Tools of up to 20 kg are bolted to this ring at the end of a robot arm, to ISO 9409-1-63-4-M6: 80 mm outside, 40 mm pilot, four M6 on 63 and a 6 mm pin. Its back sits on a reducer's output, an 80 mm spigot that stands 7 mm out of its case, with eight M4 threads on 70, the nearest ones 22.5° either side of the pin; the tool's face must lie 14 mm in front of that spigot. A laser lead runs through the middle, in a fixed tube whose 40 mm bush stands 2 mm past the spigot's face while the ring turns round it with up to 73 N m, and 20 rings are made a year.

Nearly every surface is round about one axis, so the ring is turned, then drilled, tapped and reamed. 42CrMo4 keeps the M6 threads and the pilot sound through many tool changes.

At the back a rim, 86 mm outside and 3 mm deep, fits over the 80 mm spigot and centres the ring. It leaves 4 mm to the reducer's case. The pilot is bored right through for the lead. Its rear 5 mm opens to 43 mm, which clears the fixed bush by 1.5 mm all round.

The eight M4 heads are sunk 6 mm, so they lie 2 mm below the tool's face. At 4 kN each and a friction of 0.15 they hold 8 × 4,000 × 0.15 × 0.035 = 168 N m, over twice the peak. The M6 threads use the full 14 mm.

CAD program (build123d, mm):

```python
"""Tool flange; z = 0 is the tool's face, z points out to the tool, and the reducer's spigot ends at z = -14."""

import functools
import math
from collections import namedtuple
from build123d import *

WRIST_TO_FLANGE = 100
Ring = namedtuple("Ring", "pcd count m length")  # a circle of cap screws
Reducer = namedtuple("Reducer", "flange_d flange_t body_d back front out_d in_d bore in_end case out hub cord")
TWIST_REDUCER = Reducer(104, 8, 86, 10, 36, 80, 52, 47, -27, Ring(95, 8, 4, 16), Ring(70, 8, 4, 16), None, 2)
Tube = namedtuple("Tube", "d bore seat_d seat_l length")
WRIST_TUBE = Tube(40, 35, 39, 7, 67)
LEAD_IN = 0.5
SEAL_LEAD_IN = (1.5, 2.6)  # out and deep, opening wider than a reducer's O-ring; 30 degrees, as the steepest chamfer mill cuts it
PITCH = {3: 0.5, 4: 0.7, 5: 0.8, 6: 1, 8: 1.25, 10: 1.5, 12: 1.75, 16: 2}
CLEAR = {3: 3.4, 4: 4.5, 5: 5.5, 6: 6.6, 8: 9, 10: 11, 12: 13.5, 16: 17.5}
WRIST_FRONT = -50
FLANGE_D, FLANGE_PCD, FLANGE_PILOT, FLANGE_PIN = 80, 63, 40, 6  # ISO 9409-1-63-4-M6, with its pilot bored through
WAYS = {"+X": Vector(1, 0, 0), "-X": Vector(-1, 0, 0), "+Y": Vector(0, 1, 0), "-Y": Vector(0, -1, 0), "+Z": Vector(0, 0, 1), "-Z": Vector(0, 0, -1)}
Cut = namedtuple("Cut", "kind way level d depth spots")


def point(way, level, spot=(0, 0)):
    u, v = spot
    return Vector({"X": (level, u, v), "Y": (u, level, v), "Z": (u, v, level)}[way[1]])


def facing(way, level=0, spot=(0, 0), toward=(1, 0)):
    """The plane at that spot which looks along way."""
    return Plane(origin=point(way, level, spot), x_dir=point(way, 0, toward), z_dir=WAYS[way])


def across(axis, level=0):
    """The sketch plane square to an axis whose coordinates are those of spots."""
    return facing({"X": "+X", "Y": "-Y", "Z": "+Z"}[axis], level)


def shifted(spots, by):
    return [(s[0] + by[0], s[1] + by[1], *s[2:]) for s in spots]


def polar(r, degrees):
    return r * math.cos(math.radians(degrees)), r * math.sin(math.radians(degrees))


def bearing_of(spot):
    return math.degrees(math.atan2(spot[1], spot[0]))


def circle_of(ring, centre=(0, 0), turn=0):
    return shifted([polar(ring.pcd / 2, turn + (k + 0.5) * 360 / ring.count) for k in range(ring.count)], centre)


def oblong(w, h, r, centre=(0, 0)):
    return shifted([(a * (w / 2 - r), b * (h / 2 - r), r) for a, b in ((-1, -1), (1, -1), (1, 1), (-1, 1))], centre)


def tangents(circles, grow=0):
    """For each corner of an outline: where it begins, its middle, where it ends, its centre and its radius."""
    circles = [(u, v, r + grow) for u, v, r in circles]
    out = [bearing_of((b[0] - a[0], b[1] - a[1])) - math.degrees(math.acos((a[2] - b[2]) / math.dist(a[:2], b[:2]))) for a, b in zip(circles, circles[1:] + circles[:1])]
    corners = []
    for k, (u, v, r) in enumerate(circles):
        sweep = (out[k] - out[k - 1]) % 360 - 360 * (r < 0)
        corners.append((*shifted([polar(r, out[k - 1] + sweep * f) for f in (0, 0.5, 1)], (u, v)), (u, v), r))
    return corners


def outline(circles, axis="Z", level=0, grow=0):
    with BuildSketch(across(axis, level)) as sketch:
        if len(circles) == 1:
            with Locations(circles[0][:2]):
                Circle(circles[0][2] + grow)
        else:
            corners = tangents(circles, grow)
            with BuildLine():
                for k, corner in enumerate(corners):
                    Line(corners[k - 1][2], corner[0])
                    ThreePointArc(*corner[:3])
            make_face()
    return sketch.sketch


def polygon(points, axis="Z", level=0):
    with BuildSketch(across(axis, level)) as sketch:
        with BuildLine():
            Polyline(*points, close=True)
        make_face()
    return sketch.sketch


def prism(circles, axis, start, end, grow=0, mode=Mode.ADD):
    extrude(outline(circles, axis, start, grow), end - start, dir=WAYS["+" + axis], mode=mode)


def rod(d, start, end, axis="Z", spot=(0, 0), mode=Mode.ADD):
    prism([(*spot, d / 2)], axis, start, end, mode=mode)


def stepped(start, *steps, edge=LEAD_IN):
    """A turned profile (radius, z) from steps (diameter, up to z), with both ends chamfered; edge is negative in a bore."""
    points = []
    for d, end in steps:
        slight = bool(points) and 0.012 < abs(d / 2 - points[-1][0]) < 0.1
        points += [(d / 2, start + slight), (d / 2, end)]
        start = end
    (r0, z0), (r1, z1) = points[0], points[-1]
    return [(r0 - edge, z0), (r0, z0 + abs(edge)), *points[1:-1], (r1, z1 - abs(edge)), (r1 - edge, z1)] if edge else points


def turned(outside, inside=None, mode=Mode.ADD):
    inside = inside or [(0, outside[0][1]), (0, outside[-1][1])]
    revolve(polygon([*outside, *inside[::-1]], "Y"), Axis.Z, mode=mode)


def pilot_hole(kind, d, depth):
    """Diameter and depth of the drilled hole under a thread or a reamed hole."""
    return (round(d - PITCH[d], 2), depth + 3 * PITCH[d]) if "tap" in kind else (d - 0.2, depth + 2)


@functools.cache
def cutter(kind, d, depth):
    with BuildPart() as tool:
        if kind == "pocket":
            prism(oblong(*d), "Z", 0, -depth)
        elif "seat" in kind:
            out, deep = SEAL_LEAD_IN if kind == "sealed seat" else (LEAD_IN, LEAD_IN)
            turned([(d / 2, -depth), (d / 2, -deep), (d / 2 + out, 0)])
        elif kind in ("blind tap", "blind ream", "jig ream"):
            core, deep = pilot_hole(kind, d, depth)
            depth = deep - 0.2 if kind == "jig ream" else depth  # in a jig the reamer goes to the bottom
            revolve(polygon([(0, -deep - core / 2 * math.tan(math.radians(20))), (core / 2, -deep), (core / 2, -depth), (d / 2, -depth), (d / 2, 0), (0, 0)], "Y"), Axis.Z)
        elif kind == "blind drill":
            turned([(d / 2, -depth), (d / 2, 0)], [(0, -depth - d / 2 * math.tan(math.radians(31))), (0, 0)])
        else:
            rod(d, 0, -depth)
    return tool.part


def machine(cuts):
    for cut in cuts:
        tool = cutter(cut.kind, cut.d, cut.depth)
        with Locations(*[facing(cut.way, cut.level, spot) for spot in cut.spots]):
            add(tool, mode=Mode.SUBTRACT)


FLANGE_T = WRIST_TO_FLANGE + WRIST_FRONT - TWIST_REDUCER.front
FLANGE_SCREWS = Ring(FLANGE_PCD, 4, 6, 20)
FLANGE_PROFILE = stepped(-FLANGE_T - 3, (TWIST_REDUCER.body_d, -8), (FLANGE_D, 0)), stepped(-FLANGE_T - 3, (TWIST_REDUCER.out_d, -FLANGE_T), (WRIST_TUBE.d + 3, -9), (FLANGE_PILOT, 0), edge=-LEAD_IN)
FLANGE_CUTS = [
    Cut("tap", "+Z", 0, 6, FLANGE_T, circle_of(FLANGE_SCREWS)),
    Cut("blind ream", "+Z", 0, FLANGE_PIN, 8, [(0, FLANGE_PCD / 2)]),
    Cut("spot", "+Z", 0, 7.5, 6, circle_of(TWIST_REDUCER.out)),
    Cut("drill", "+Z", -6, CLEAR[4], FLANGE_T - 6, circle_of(TWIST_REDUCER.out)),
]

with BuildPart() as flange:
    turned(*FLANGE_PROFILE)
    machine(FLANGE_CUTS)

result = flange.part
```
